- Shares 2 l/min of water among four cooling tubes, or collects it; designed for 6 bar.
- Datum: the lower end plate's top face, on the header's axis.
- Lower plate: 15 mm thick, 16.3 mm hole, with an 18.6 mm seat 2 mm deep in its top.
- Upper plate: from 90 to 105 mm, 18.6 mm hole.
- Tubes, 6 x 1 mm, come in from one side at 3.25, 28.75, 54.25 and 79.75 mm; their ends stop 5.5 mm from the axis and are brazed.
- Below: a G1/8 hose fitting with a 6 mm shank.
- Above, on one of the two: an earth lug under an M4 x 8 screw.
- Room between the plates: 10 mm round the axis. Resin is cast there.
- 80 a year.

Four brazed joints in a row want a metal that takes silver solder readily and spreads the torch's heat, so the header is copper bar, 18 mm across. Its lower end is turned to 16 mm, and the shoulder stands in the plate's seat.

It is 122 mm long and ends 1 mm proud of each plate, so hose fitting and earth lug tighten on copper, not on laminate.

An 8.8 mm bore runs 100 mm up from the G1/8 port, just past the top tube. The M4 hole comes down 12 mm from the other end, and 10 mm of solid copper keeps water from the screw.

Each tube socket is 6.1 mm wide and narrows to 4 mm at 5.5 mm from the axis. The tube stops on that step, so it cannot block the bore and solder has a corner to fill.

The part in CadQuery (millimetres):

```python
"""Header. Z = 0 is its lower end, 16 mm below the brief's datum."""

import cadquery as cq

CORE = {4: 3.3, 5: 4.2, 6: 5, 8: 6.8, 10: 8.5}  # tap drills
G18_D = 9.73
G18_CORE = 8.8
G18_DEPTH = 9
RUN_OUT = 2.5  # drilled beyond a blind thread
PLAY = 0.1  # in close seats
SEAT = 2  # depth of the header's seat in the lower plate
END_T = 15
END_TAP = 9.5
SLEEVE_H = 90
COIL_H = 17
COILS = 3
DISC_T = 1
TUBE_PLAY = 0.5  # spare height at each tube
TUBE_D = 6
TUBE_WALL = 1
HEADER_D, HEADER_BORE_L, TUBE_STOP = 18, 100, 5.5
STUB_D = 16
HEADER_STUB = END_T + 1
HEADER_L = SLEEVE_H + 2 * HEADER_STUB
LAYER = TUBE_D + TUBE_PLAY
TIER = LAYER + COIL_H + 2 * DISC_T
TUBE_LEVELS = [LAYER / 2 + i * TIER for i in range(COILS + 1)]


def boss(d, low, high):
    return cq.Workplane("XY").workplane(offset=low).circle(d / 2).extrude(high - low)


def tap_blind(body, face, d, depth, run_out=RUN_OUT):
    body = body.faces(face).workplane().hole(d, depth)
    return body.faces(face).workplane().hole(CORE[d], depth + run_out)


def tube_bores(d, start):
    return (
        cq.Workplane("YZ")
        .workplane(offset=-start)
        .pushPoints([(0, HEADER_STUB + z) for z in TUBE_LEVELS])
        .circle(d / 2)
        .extrude(start - HEADER_D)
    )


part = boss(STUB_D, 0, HEADER_STUB).union(boss(HEADER_D, HEADER_STUB - SEAT, HEADER_L))

# G1/8 port
part = part.faces("<Z").workplane().hole(G18_CORE, HEADER_BORE_L)
part = part.faces("<Z").workplane().hole(G18_D, G18_DEPTH)

# each tube ends on a step
part = part.cut(tube_bores(TUBE_D - 2 * TUBE_WALL, 0))
part = part.cut(tube_bores(TUBE_D + PLAY, TUBE_STOP))

part = tap_blind(part, ">Z", 4, END_TAP)  # earth screw

result = part
```
